- Upright shaft on which a figure's neck turns, 20° to each side.
- Datum: mid-length.
- Two flange bearings, bore 30 mm, face outward on plates whose outer faces are 320 mm apart. Each inner ring is 38.1 mm long and starts 2.1 mm outside its plate's face.
- A 1 mm shim goes on both sides of each ring. A standard 30 mm circlip holds the outer one; its groove is 1.6 mm wide and 28.6 mm in diameter.
- The neck's two steel decks are welded to the shaft, 105 mm below and 127 mm above the datum.
- The shaft enters sideways through 45 mm slots in the plates.
- Load: up to 1.4 kN on a bearing.
- 12 a year.

Welding decides the material. Free-cutting steel turns faster but welds badly, so the shaft is S355.

The bearings fix the journals at 30 mm, turned to 29.99 for a slip fit. Between them the body is 35 mm, which gives each inner shim a 2.5 mm shoulder and still passes the 45 mm slots. Stress is low: 1.4 kN on a lever of about 73 mm from bearing centre to deck is 102 N m, or 24 MPa.

The lengths follow from the stack. The rings start 162.1 mm from the middle, and a 1 mm shim puts the shoulders at 161.1. Ring and two shims bring the circlip's groove to 201.2 mm. The shaft ends at 207 mm, so 4.2 mm of metal stands outside the groove, and the whole is 414 mm long. Ends have a 1 mm chamfer to lead the bearings on. It is symmetrical, so it can't be welded in upside down.

CAD program (CadQuery, mm):

```python
"""Turn shaft."""

import cadquery as cq

SIDES = (-1, 1)  # lower and upper end
PLATE = 5
TUBE = 40
TRUSS_Z = (580, 940)
FLOOR_Z, ROOF_Z = TRUSS_Z[0] + TUBE / 2, TRUSS_Z[1] - TUBE / 2  # the outer faces of the bearing plates
YOKE_Y = 129
SKULL_Y = 98
BEARINGS = {"UCFL204": dict(bore=20, middle=15, ring=31, short=12.7),
            "UCFL205": dict(bore=25, middle=16, ring=34.1, short=14.3),
            "UCFL206": dict(bore=30, middle=18, ring=38.1, short=15.9),
            "UCFL207": dict(bore=35, middle=19, ring=42.9, short=17.5)}
CIRCLIPS = {20: dict(groove=19, slot=1.3), 25: dict(groove=23.9, slot=1.3),  # DIN 471, by the shaft's diameter
            30: dict(groove=28.6, slot=1.6), 35: dict(groove=33, slot=1.6)}
SHIM = 1
SHOULDER = 5


def shaft_sizes(unit, between):
    """Journal (a slip fit), body, half lengths of body and shaft, and the circlip's groove (start, width, diameter); between spans the bearings' backs."""
    b = BEARINGS[unit]
    clip, shoulder = CIRCLIPS[b["bore"]], between / 2 + b["middle"] - b["short"] - SHIM
    groove = shoulder + b["ring"] + 2 * SHIM
    return b["bore"] - 0.01, b["bore"] + SHOULDER, shoulder, round(groove + 6), (groove, clip["slot"], clip["groove"])


SHAFTS = {"Turn": ("UCFL206", ROOF_Z - FLOOR_Z), "Lift": ("UCFL205", 2 * (YOKE_Y + PLATE)), "Jaw": ("UCFL204", 2 * (SKULL_Y + PLATE)), "Tail": ("UCFL207", ROOF_Z - FLOOR_Z)}
joint = "Turn"

journal, body, shoulder, end, (start, width, groove) = shaft_sizes(*SHAFTS[joint])
shaft = (
    cq.Workplane("XY")
    .cylinder(2 * end, journal / 2)
    .edges("%CIRCLE")
    .chamfer(1)
    .union(cq.Workplane("XY").cylinder(2 * shoulder, body / 2))
)
for side in SIDES:
    shaft = shaft.cut(
        cq.Workplane("XY")
        .workplane(offset=side * (start + width / 2) - width / 2)
        .circle(body)
        .circle(groove / 2)
        .extrude(width)
    )

result = shaft
```
